Design the body of a motor's optical encoder. Stations run from the motor's mounting face, positive away from it.

- Mounting: a 50 mm bore, 10 deep, and four M4 threads on a 79 mm circle. The encoder must turn 5° each way for trimming, and seal in the bore.
- Spindle: an 18 mm head from -3 to 3, then two 8 × 22 × 7 bearings at 4 to 11 and 15 to 22.
- Bearing preload: a 22/19 mm wave spring, 25 N at 1.5 high, and a 1 mm circlip for a 22 bore.
- Fitting the drive coupling pushes the spindle away from the motor with up to 120 N.
- Glass disc: 46 mm, at 31 to 32.
- Light source: 9.94 mm base, 6 high, at radius 18.5, at least 1.5 mm under the disc.
- Sensor: 1 high, under a round 66 mm board, 0.3 to 1 mm from the disc.
- Up to 105 °C; 3,000 a year.

Nearly everything here is round about one axis, so the housing is turned from 6061-T6 bar in two chuckings, with no tooling to pay off.

The 120 N push settles the bearing bore. A 25 N spring would give way and let the disc strike the sensor. So the spring sits on a shoulder at 2.5, on the motor's side, and the circlip groove at 21.9 to 23 takes the push. The bore through the shoulder is 19.5 mm, which passes the 18 mm head.

A 53 mm well starts at 25. The light source sits 2 mm deep in its floor, so its top is at 29, 2 mm under the disc. The rim at 33.7 carries the board and leaves the sensor a 0.7 mm gap. Two dowel holes place the board and three M2.5 threads hold it.

A 49.97 mm spigot centres the housing, with a groove for a 2 mm O-ring squeezed to 1.55. Four curved slots in the 6 mm flange give the trim.

The model, in OpenSCAD:

```openscad
// Encoder housing.

$fn = 96;
TURNED_FN = 240;
eps = 0.01;

SLIP = 0.03;  // off a spigot that centres a piece
LEAD_IN = 0.5;
PITCH = [[2.5, 0.45], [3, 0.5], [4, 0.7], [5, 0.8], [6, 1], [8, 1.25]];
CLEAR = [[2.5, 2.9], [3, 3.4], [4, 4.5], [5, 5.5], [6, 6.6]];
REGISTER_D = 50;
ENCODER_FLANGE_D = 88;
ENCODER_FLANGE_T = 6;
ENCODER_SPIGOT_H = 6;
ENCODER_R = 39.5;
ENCODER_A = 45;
ENCODER_TRIM = 5;  // the screws stand in slots: 5 degrees each way trim it to the poles
ENCODER_D = 66;
ORING_GROOVE = [46.9, 2.7];
ORING_AT = -2.9;
SMALL_BEARING = [8, 22, 7];  // two 608
SMALL_BEARING_AT = 4;
HEAD_BORE = 19.5;
SPACER_LEN = 4;
SMALL_BEARINGS_AT = [SMALL_BEARING_AT, SMALL_BEARING_AT + SMALL_BEARING[2] + SPACER_LEN];
SMALL_BEARING_END = SMALL_BEARINGS_AT[1] + SMALL_BEARING[2];
PRELOAD_GAP = 1.5;
PRELOAD_AT = SMALL_BEARING_AT - PRELOAD_GAP;
CLIP_GROOVE = [23, 1.1];  // DIN 472 ring for a 22 bore; it takes the coupling's push, and keeps the disc off the array
CLIP_T = 1;
CLIP_END = SMALL_BEARING_END + CLIP_T;
WELL_D = 53;
WELL_AT = CLIP_END + 2;
CODE_T = 1;
CODE_AT = WELL_AT + 6;
OPTICS_X = -18.5;
OPTICAL_GAP = 0.7;  // a phased array in collimated light reads across 0.3 to 1 mm
DETECTOR = [5, 5, 1];
ENCODER_LEN = CODE_AT + CODE_T + OPTICAL_GAP + DETECTOR[2];
EMITTER_POCKET = 10;
EMITTER_SUNK = 2;
BOARD_SCREW_R = 29.5;
BOARD_SCREW_A = 30;
BOARD_PIN_D = 2;
BOARD_PIN_LEN = 6;
BOARD_PIN_OUT = 1.5;

// The (radius, z) section of a ring.
module ring_section(outside, bore, z0, z1) {
    translate([bore / 2, z0])
        square([(outside - bore) / 2, z1 - z0]);
}

// A hole down from the origin.
module drilled(d, depth) {
    translate([0, 0, -depth])
        cylinder(d = d, h = depth + eps);
}

// A blind tapped hole, drilled three pitches deeper.
module tapped(m, depth) {
    pitch = lookup(m, PITCH);
    drilled(m, depth);
    drilled(m - pitch, depth + 3 * pitch);
}

// A slot of width w along an arc of radius r, trim degrees each way from +x.
module slot_arc(r, trim, w) {
    for (a = [-trim : trim - 1])
        hull()
            for (b = [a, a + 1])
                rotate(b) translate([r, 0]) circle(d = w);
}

ENCODER_OUTSIDE = [
    [(REGISTER_D - SLIP) / 2 - LEAD_IN, -ENCODER_SPIGOT_H],
    [(REGISTER_D - SLIP) / 2, LEAD_IN - ENCODER_SPIGOT_H],
    [(REGISTER_D - SLIP) / 2, 0],
    [ENCODER_FLANGE_D / 2, 0],
    [ENCODER_FLANGE_D / 2, ENCODER_FLANGE_T],
    [ENCODER_D / 2, ENCODER_FLANGE_T],
    [ENCODER_D / 2, ENCODER_LEN - LEAD_IN],
    [ENCODER_D / 2 - LEAD_IN, ENCODER_LEN]
];
ENCODER_INSIDE = [
    [WELL_D / 2, ENCODER_LEN],
    [WELL_D / 2, WELL_AT],
    [SMALL_BEARING[1] / 2 + LEAD_IN, WELL_AT],
    [SMALL_BEARING[1] / 2, WELL_AT - LEAD_IN],
    [SMALL_BEARING[1] / 2, PRELOAD_AT],
    [HEAD_BORE / 2, PRELOAD_AT],
    [HEAD_BORE / 2, -ENCODER_SPIGOT_H]
];
BOARD_THREAD = 8;
BOARD_PIN_DEPTH = BOARD_PIN_LEN - BOARD_PIN_OUT + 0.5;

difference() {
    rotate_extrude($fn = TURNED_FN)
        difference() {
            polygon(concat(ENCODER_OUTSIDE, ENCODER_INSIDE));
            ring_section(REGISTER_D, ORING_GROOVE[0], ORING_AT - ORING_GROOVE[1] / 2, ORING_AT + ORING_GROOVE[1] / 2);
            ring_section(CLIP_GROOVE[0], HEAD_BORE, CLIP_END - CLIP_GROOVE[1], CLIP_END);
        }

    translate([0, 0, -eps])
        linear_extrude(ENCODER_FLANGE_T + 2 * eps)
            for (k = [0 : 3])
                rotate(ENCODER_A + 90 * k)
                    slot_arc(ENCODER_R, ENCODER_TRIM, lookup(4, CLEAR));

    translate([OPTICS_X, 0, WELL_AT])
        drilled(EMITTER_POCKET, EMITTER_SUNK);

    translate([0, 0, ENCODER_LEN]) {
        for (k = [0 : 2])
            rotate(BOARD_SCREW_A + 120 * k) translate([BOARD_SCREW_R, 0, 0])
                tapped(2.5, BOARD_THREAD);
        for (k = [0 : 1])
            rotate(180 * k) translate([BOARD_SCREW_R, 0, 0]) {
                drilled(BOARD_PIN_D, BOARD_PIN_DEPTH);
                drilled(BOARD_PIN_D - 0.1, BOARD_PIN_DEPTH + 0.5);
            }
    }
}
```
